This piece encloses the belt drive on the right side of a countertop food cutter, and carries its buttons. 1,500 a year.

Datum: x outward from the open side, y rearward from the machine's middle, z up from the counter.

- A 2 mm steel wall nests in the open side, outer face at x = 2. M4 screws come through it at (y, z) = (113, 228), (88, 410) and (−66, 220).
- Along the lower front, from z = 96 to 143, that wall has a tab 50 mm long. It is bent outward to x = 10, 4 mm behind this piece's outer face, and must show in the seam.
- Pulleys up to 36 mm across turn at (13, 49) and (109, 312). The drive reaches x = 30; stay within x = 45.
- M4 foot screws enter from below at x = 13, y = −92 and 119.
- Both buttons are at x = 17.5. A start button with a 16 mm barrel sits at (−100, 263), tilted 23° forward from upright. A 22 mm power button sits at (−120, 84), facing forward and 19° up.
- Covers lie on a slope 37.5° from upright that ends at (75.5, 464).
- One hand lifts 70 N here.
- Splashes that get in must run out. They come through a slot in the steel wall, whose lower end is at (−39, 45). 24 V leads pass inside.

A deep, curved shell at this volume suits moulding. Flame-retardant ABS is chosen because leads run inside.

The mould opens along x, with 1° of draft. The outer side stands at x = 35 with a 3 mm wall, so the inside is at x = 32, 2 mm clear of the drive.

Three bosses rise to the steel wall at x = 2. Each has a 5 mm bore, 8 mm deep, for a threaded insert, since the screws will be undone in repairs. Ribs 8 mm high brace the bosses. They are 1.6 mm thick, about half the wall, to limit sink marks outside.

The button, foot and drain holes lie across the mould's opening direction. Drilling them in a jig saves slides: 16.25 and 22.25 mm for the buttons, 4.5 mm for the foot screws, and a 5 mm drain in the floor.

For lifting, the lower edge has a recess 95 mm long and about 15 mm high, which takes four fingers.

CAD program (CadQuery, mm):

```python
"""Right housing."""

import math
import cadquery as cq

CLEAR = {3: 3.4, 4: 4.5, 5: 5.5, 6: 6.6}  # clearance holes


def sin(degrees):
    return math.sin(math.radians(degrees))


def cos(degrees):
    return math.cos(math.radians(degrees))


def tan(degrees):
    return math.tan(math.radians(degrees))


def step(point, length, angle):
    """The point that lies so far from another, at that angle from the first axis."""
    return point[0] + length * cos(angle), point[1] + length * sin(angle)


def toward(a, b):
    """The angle of the line from one point to another."""
    return math.degrees(math.atan2(b[1] - a[1], b[0] - a[0]))


def meet(a, angle_a, b, angle_b):
    """Where two lines cross, each given by a point and an angle."""
    return step(a, ((b[0] - a[0]) * sin(angle_b) - (b[1] - a[1]) * cos(angle_b)) / sin(angle_b - angle_a), angle_a)


HALF_WIDTH = 185
BAY = 150  # half the width of the bay
SHELL = 3  # wall of the housings
DRAFT = 1
RIM_CHAMFER, INNER_R = 2.2, 0.8
FRONT, REAR, BOTTOM = -132, 132, 6.8
TOE = (-131, 54)  # crease of the lower front
TOE_LEAN, TOE_R = 19, 20
CHIN_Z, CHIN_ANGLE, WAIST_R = 205, 45, 25
SHOULDER_Z, SHOULDER_ANGLE, SHOULDER_R, SHOULDER_PLAN_R = 250, 23, 85, 25
PEAK, PEAK_R = (75.5, 464), 8
SLOPE_LEAN, ROOF_ANGLE = 37.5, 21
GRIP_FROM, GRIP_TO, GRIP_Z, GRIP_ANGLE, GRIP_R = 14, 109, 21.5, 65, 12  # hand grip in the lower edge
CREASE_R = 4
HOUSING_OUTLINE = [
    (TOE[0], BOTTOM, TOE_R),
    (GRIP_FROM, BOTTOM, CREASE_R),
    (*meet((GRIP_FROM, BOTTOM), GRIP_ANGLE, (0, GRIP_Z), 0), GRIP_R),
    (*meet((GRIP_TO, BOTTOM), -GRIP_ANGLE, (0, GRIP_Z), 0), GRIP_R),
    (GRIP_TO, BOTTOM, CREASE_R),
    (REAR, BOTTOM, CREASE_R),
    (*meet(PEAK, -ROOF_ANGLE, (REAR, 0), 90), CREASE_R),
    (*PEAK, PEAK_R),
    (*meet(PEAK, 90 - SLOPE_LEAN, (FRONT, SHOULDER_Z), SHOULDER_ANGLE), SHOULDER_R),
    (FRONT, SHOULDER_Z),
    (FRONT, CHIN_Z),
    (*meet((FRONT, CHIN_Z), -CHIN_ANGLE, TOE, 90 - TOE_LEAN), WAIST_R),
    (*TOE, CREASE_R),
]
BOSSES = [(113, 228), (88, 410), (-66, 220)]  # screw bosses
BOSS_D, INSERT_D, INSERT_L, BOSS_CORE_D = 9, 5, 8, 4.4
RIBS = [((113, 228), (130, 228)), ((113, 228), (113, 60)), ((88, 410), (130, 410)), ((88, 410), (36, 410)), ((-66, 220), (-66, 150)),
        ((-66, 150), (-100, 150)), ((-66, 220), (10, 370))]
RIB_T, RIB_H, RIB_DRAFT = 1.6, 8, 0.7
WEEP, WEEP_D = (157, -40), 5  # x and y of the drain under the steel wall's slot; here, in BUTTON_X and in FOOT_X, x counts from the machine's middle, BAY inside the open side
BUTTON_X = 167.5
START_ALONG, POWER_ALONG = 34.5, 32  # up the shoulder from its front edge, and up the lower front from its crease
START_HOLE, POWER_HOLE = 16.25, 22.25
TAB_FROM, TAB_LENGTH = 45, 52  # the wall's tab that shows in the seam of the lower front
FOOT_X, FOOT_YS = 163, (-92, 119)
WALL_T = 2


def outline(sketch, points, inset=0.0):
    """Draws a closed wire through anticlockwise corners (a, b, radius), moved inward by inset; the arcs keep their centres where they can."""
    spots = [cq.Vector(p[0], p[1]) for p in points]
    for k, (spot, point) in enumerate(zip(spots, points)):
        into = (spot - spots[k - 1]).normalized()
        out = (spots[(k + 1) % len(spots)] - spot).normalized()
        turn = math.degrees(math.atan2(into.cross(out).z, into.dot(out)))
        left = cq.Vector(-into.y - out.y, into.x + out.x).normalized()
        corner, way = spot + left * (inset / cos(turn / 2)), math.copysign(1, turn)
        radius = max(point[2] - way * inset, 0.4) if len(point) > 2 else 0
        reach = radius * tan(abs(turn) / 2)
        start = corner - into * reach
        sketch = sketch.lineTo(start.x, start.y) if k else sketch.moveTo(start.x, start.y)
        if radius:
            middle = corner + left * (way * radius * (1 / cos(turn / 2) - 1))
            end = corner + out * reach
            sketch = sketch.threePointArc((middle.x, middle.y), (end.x, end.y))
    return sketch.close()


def seat(start, along, angle, out):
    """Where a button sits on the housing's drafted rim: so far along the outline from start, facing to the out angle."""
    x = BUTTON_X - BAY
    y, z = step(step(start, along, angle), -x * tan(DRAFT), out)
    way = (sin(DRAFT), cos(out) * cos(DRAFT), sin(out) * cos(DRAFT))
    return cq.Plane(origin=(x, y, z), xDir=(0, cos(angle), sin(angle)), normal=way)


START_SEAT = seat((FRONT, SHOULDER_Z), START_ALONG, SHOULDER_ANGLE, 90 + SHOULDER_ANGLE)
POWER_SEAT = seat(TOE, POWER_ALONG, 90 - TOE_LEAN, 180 - TOE_LEAN)


def housing_body(inset=0):
    """The right housing as one solid, from its open face at x = 0; with inset, the room inside it."""
    depth = HALF_WIDTH - BAY - inset
    lean = depth * tan(DRAFT)
    open_side = outline(cq.Workplane("YZ"), HOUSING_OUTLINE, inset).val()
    closed_side = outline(cq.Workplane("YZ", origin=(depth, 0, 0)), HOUSING_OUTLINE, inset + lean).val()
    body = cq.Workplane(obj=cq.Solid.makeLoft([open_side, closed_side]))

    # the shoulder is round seen from above
    plan = cq.Workplane("XY", origin=(0, 0, CHIN_Z - 2 * SHOULDER_PLAN_R))
    height = SHOULDER_Z - CHIN_Z + 4 * SHOULDER_PLAN_R
    kept = outline(plan, [(-depth, FRONT + inset - lean), (depth, FRONT + inset + lean, SHOULDER_PLAN_R - inset), (depth, REAR), (-depth, REAR)]).extrude(height)
    corner = plan.center(depth / 2, FRONT).rect(2 * depth, 3 * SHOULDER_PLAN_R).extrude(height).cut(kept)
    body = body.cut(corner)

    def is_outer(face):
        """Side, shoulder and its front."""
        normal = face.normalAt().normalized()
        return normal.x > 0.3 or (normal.y < -0.99 and face.Center().z > CHIN_Z)

    outer = body.faces().filter(is_outer).vals()
    rim = [edge for face in outer for edge in face.Edges() if edge.Center().x > 0.1]
    rim = [edge for edge in rim if sum(edge.isSame(other) for other in rim) == 1]
    if inset:
        return body.newObject(rim).fillet(INNER_R)
    return body.newObject(rim).chamfer(RIM_CHAMFER)


def housing_room():
    """What the core forms: the hollow, less its bosses and ribs."""
    floor = HALF_WIDTH - BAY - SHELL
    room = housing_body(SHELL)
    room = room.cut(cq.Workplane("YZ", origin=(WALL_T, 0, 0)).pushPoints(BOSSES).circle(BOSS_D / 2).extrude(floor, taper=-RIB_DRAFT))
    for a, b in RIBS:
        rib = (
            cq.Workplane("YZ", origin=(floor - RIB_H, 0, 0))
            .transformed(rotate=(0, 0, toward(a, b)), offset=((a[0] + b[0]) / 2, (a[1] + b[1]) / 2, 0))
            .rect(math.dist(a, b), RIB_T)
            .extrude(RIB_H + 1, taper=-RIB_DRAFT)
        )
        room = room.cut(rib)
    room = room.union(cq.Workplane("YZ").pushPoints(BOSSES).circle(INSERT_D / 2).extrude(WALL_T + INSERT_L))
    room = room.union(cq.Workplane("YZ").pushPoints(BOSSES).circle(BOSS_CORE_D / 2).extrude(floor, taper=RIB_DRAFT))

    # notch in the rim, where the wall's tab shows
    y, z = step(TOE, TAB_FROM + TAB_LENGTH / 2, 90 - TOE_LEAN)
    notch = (
        cq.Workplane("YZ")
        .transformed(rotate=(0, 0, 90 - TOE_LEAN), offset=(y, z, 0))
        .rect(TAB_LENGTH, 3 * SHELL)
        .extrude(WALL_T - 0.5, taper=5)
    )
    return room.union(notch)


def housing_holes():
    """Place and diameter of the holes for buttons, foot screws and drain, in the right housing's own coordinates."""
    feet = [(cq.Plane(origin=(FOOT_X - BAY, y, BOTTOM)), CLEAR[4]) for y in FOOT_YS]
    weep = (cq.Plane(origin=(WEEP[0] - BAY, WEEP[1], BOTTOM)), WEEP_D)
    return [(START_SEAT, START_HOLE), *feet, weep, (POWER_SEAT, POWER_HOLE)]


shell = housing_body().cut(housing_room())
for place, d in housing_holes():
    shell = shell.cut(cq.Workplane(place).cylinder(2 * SHELL + 3, d / 2))

result = shell
```
